Two small floats, one on each side of the bow, help to carry the front of an underwater vehicle, with at least 0.2 N of net lift each. Measure x sideways and height from the hull's axis, and y aft from the bow's front face. The hull is a tube of 80 mm diameter. Two sleeves of 6.5 mm diameter run along it at x 45, heights ±6.75, and must hold the float by friction alone. Spanners need the space up to y 25, a frame hoop stands at y 64, and a thruster duct of 33 mm radius surrounds an upright axis at x 96, y 79. The vehicle dives to 10 m in pools and the sea; that makes 200 floats a year.

The float has to grip two sleeves and stay out of the thruster's way. Rigid PVC foam of 80 kg/m³ bears 1 MPa against the 0.1 MPa at 10 m; it is milled from both ends and painted.

The block runs from y 30 to 62 and out to x 63. Its aft outer corner is then 37 mm from the thruster's axis, 4 mm clear of the duct before rounding. It spans heights -14 to 26 and is hollowed to a 40.3 mm radius beside the tube. All outer edges are rounded to 4 mm.

The two bores are 6.3 mm, 0.2 mm under the sleeves, so the foam holds by its own squeeze. A 4.5 mm slit opens each bore toward the tube, where only a 2 mm skin would be left.

About 28 cm³ gives 0.25 N. Both ends are alike, so one shape serves both sides when turned round.

The part in build123d (millimetres):

```python
"""Cheek float: x sideways and y up from the hull's axis, z along the hull from one end of the float."""

from build123d import *

ROD_X = 45
ROD_Z = 6.75
SEAT_R, FOAM_R = 40.3, 4
FLOAT_LOW = -14
CHEEK_LENGTH = 32
CHEEK_X = (32, 63)
CHEEK_TOP = 26
CHEEK_SLIT = 4.5
FLOAT_GRIP_HOLE = 6.3


def flank_float(across, top, length):
    """A rounded block that lies against the tube and grips two sleeves."""
    with BuildPart() as block:
        with Locations((across[0], FLOAT_LOW, 0)):
            Box(across[1] - across[0], top - FLOAT_LOW, length, align=Align.MIN)
        fillet(block.edges(), FOAM_R)
        Hole(SEAT_R)
        with Locations((ROD_X, ROD_Z), (ROD_X, -ROD_Z)):
            Hole(FLOAT_GRIP_HOLE / 2)
    return block.part


with BuildPart() as cheek:
    add(flank_float(CHEEK_X, CHEEK_TOP, CHEEK_LENGTH))
    with Locations((ROD_X, ROD_Z), (ROD_X, -ROD_Z)):
        Box(ROD_X, CHEEK_SLIT, CHEEK_LENGTH, align=(Align.MAX, Align.CENTER, Align.MIN), mode=Mode.SUBTRACT)

result = cheek.part
```
